Eight M6 screws, each tightened to 12 kN, hold a robot's cast aluminium wrist on its reducer, and this part lies under their heads and lines the two up; the joint passes a peak torque of 113 N m, by friction alone. From the inside face of the wrist's wall, the wall is 5.5 thick with a 24 H7 bore, chamfered 0.5 at its mouth, and a 5 hole, 20.5 off the axis, for a pin that sets the angle and ends below the face; behind it the reducer's output has a 24 H7 bore 4 deep and the eight threads on a 36 circle. The part has to come in through a 48 bore on the wrist's far side, it works in a closed, dry room, and 200 are needed a year.

Under a bare M6 head, 12 kN press with 271 MPa, too much for cast aluminium. A steel ring spreads the load. At 47 diameter it just passes the 48 bore, and it bears on about 950 mm², so eight screws press with 96,000 / 950 = 101 MPa. With that preload, friction holds 8 × 12,000 × 0.15 × 0.018 = 259 N m, more than twice the peak.

The same piece centres the joint. A spigot of 23.98 diameter and 9 length runs through the wall and 3.5 into the output, short of its floor, so the ring always seats on the wall first. Spigot and seating face are turned in one set-up, which keeps them square. The ring is 3 thick, in C45, blackened, with a bore of 18.

CAD program (OpenSCAD, mm):

```openscad
// J5 clamp ring. The screw heads bear on it at z = 0, the inside face of the wrist's wall lies at z = 3, and z points toward the reducer.

$fn = 96;
eps = 1;

CLEARANCE = 6.6;  // M6
FIT = 0.04;
LEAD_IN = 0.5;
J5_OUTPUT_H = 14.5;
J5_OUTPUT_CIRCLE = 36;
J5_CENTRE = 24;
J5_CENTRE_DEPTH = 4;
POCKET_Y = 47;
WRIST_IN = 27;
J5_FACE = J5_OUTPUT_H - POCKET_Y;
J5_RING_D = 47;
J5_RING_T = 3;
J5_RING_BORE = 18;
J5_WALL = -J5_FACE - WRIST_IN;

r = (J5_CENTRE - FIT / 2) / 2;
bore = J5_RING_BORE / 2;
end = J5_RING_T + J5_WALL + J5_CENTRE_DEPTH - LEAD_IN;

// Points spaced evenly on a circle.
module ring(diameter, count, start = 0) {
    for (k = [0 : count - 1])
        rotate([0, 0, start + k * 360 / count])
            translate([diameter / 2, 0, 0])
                children();
}

difference() {
    rotate_extrude()
        polygon([
            [bore, 0],
            [J5_RING_D / 2, 0],
            [J5_RING_D / 2, J5_RING_T],
            [r, J5_RING_T],
            [r, end - LEAD_IN],
            [r - LEAD_IN, end],
            [bore, end]
        ]);

    ring(J5_OUTPUT_CIRCLE, 8, 22.5)
        translate([0, 0, -eps])
            cylinder(d = CLEARANCE, h = J5_RING_T + 2 * eps);
}
```
